A robot's wrist tilts between two fork arms. A reducer drives it on one side; this part is the pivot on the other, and a drive shaft runs through its middle.

Measure along the tilt axis from the wrist centre. The wrist body has a flat at 52 mm with a 52 mm bore, open to the inside, and six M4 threads on a 66 mm circle. A 50 × 80 × 10 ball bearing sits at 66 to 76 mm, held on the pivot by a DIN 471 circlip. Its housing begins at 63 mm, with a 75 mm bore from there to the bearing; nearer the centre the fork's bore is 90 mm.

The shaft runs in two 15 × 32 × 9 sealed bearings, at 32–41 and 88–97 mm. A gear turns just inside 30 mm and a pulley just outside 101 mm. Grease fills the wrist side.

The worst radial load is 1.7 kN: a 216 N m peak across the axis, shared with the reducer 140 mm away, and half the weight of 29 kg. Quantity: 300 a year.

The bearings set the sizes here, not strength: 1.7 kN acts only 19 mm from the wrist's flat, on a section about 50 mm across. I turn the part from C45, which gives hard-wearing seats and a firm edge for the circlip.

A 52 mm nose enters the wrist body and centres the pivot. A flange 76 mm across and 8 mm thick takes the six screws and ends at 60 mm, 3 mm short of the bearing housing. The heads of the M4 socket screws are 4 mm high and reach 64 mm, so they turn inside the housing's 75 mm bore: they measure 73 mm across their circle, which leaves 1 mm all round.

A 56 mm shoulder then stops the large bearing at 66 mm, and the circlip groove follows at 76 mm. Beyond that the outside steps down to 46 mm, so the bearing slides on freely.

The bore has a 32 mm seat at either end and 28 mm between them. Each small bearing therefore presses in from its own end against a shoulder, and they stand 47 mm apart to steady the shaft.

The model, in CadQuery:

```python
"""Trunnion."""

import cadquery as cq

CLEAR = {3: 3.4, 4: 4.5, 5: 5.5, 6: 6.6, 8: 9, 10: 11, 12: 13.5}
LEAD = 0.6  # lead-in chamfer of seats, spigots and shaft ends
TIGHT = 0.02  # of a bearing in its seat, on the diameter

B6002_OD, B6002_WIDTH = 32, 9
B16010_WIDTH = 10
CLIP_SHAFT, CLIP_GROOVE, CLIP_WIDTH = 50, 47, 2.15  # DIN 471
WRIST_FLAT = 52
TRUNNION_PCD = 66
INNER_BEARING, OUTER_BEARING, TRUNNION_BEARING, TRUNNION_FLANGE = 32, 88, 66, 8
TRUNNION_END, SEAT_6002 = OUTER_BEARING + B6002_WIDTH, (B6002_OD - TIGHT) / 2

# (radius, z) from the lower end to the upper
OUTSIDE = [
    (26 - LEAD, INNER_BEARING),
    (26, INNER_BEARING + LEAD),
    (26, WRIST_FLAT),
    (38, WRIST_FLAT),
    (38, WRIST_FLAT + TRUNNION_FLANGE),
    (28, WRIST_FLAT + TRUNNION_FLANGE),
    (28, TRUNNION_BEARING),
    (25, TRUNNION_BEARING),
    (25, 82),
    (23, 84),
    (23, TRUNNION_END),
]
INSIDE = [
    (SEAT_6002 + LEAD, INNER_BEARING),
    (SEAT_6002, INNER_BEARING + LEAD),
    (SEAT_6002, INNER_BEARING + B6002_WIDTH),
    (14, INNER_BEARING + B6002_WIDTH),
    (14, OUTER_BEARING),
    (SEAT_6002, OUTER_BEARING),
    (SEAT_6002, TRUNNION_END - LEAD),
    (SEAT_6002 + LEAD, TRUNNION_END),
]

groove = (
    cq.Workplane("XY", origin=(0, 0, TRUNNION_BEARING + B16010_WIDTH))
    .circle(CLIP_SHAFT / 2 + 1)
    .circle(CLIP_GROOVE / 2)
    .extrude(CLIP_WIDTH)
)

trunnion = (
    cq.Workplane("XZ")
    .polyline(OUTSIDE + INSIDE[::-1])
    .close()
    .revolve(360, (0, 0, 0), (0, 1, 0))
    .cut(groove)
    .copyWorkplane(cq.Workplane("XY", origin=(0, 0, WRIST_FLAT + TRUNNION_FLANGE)))
    .polarArray(TRUNNION_PCD / 2, 0, 360, 6)
    .hole(CLEAR[4])
)

result = trunnion
```
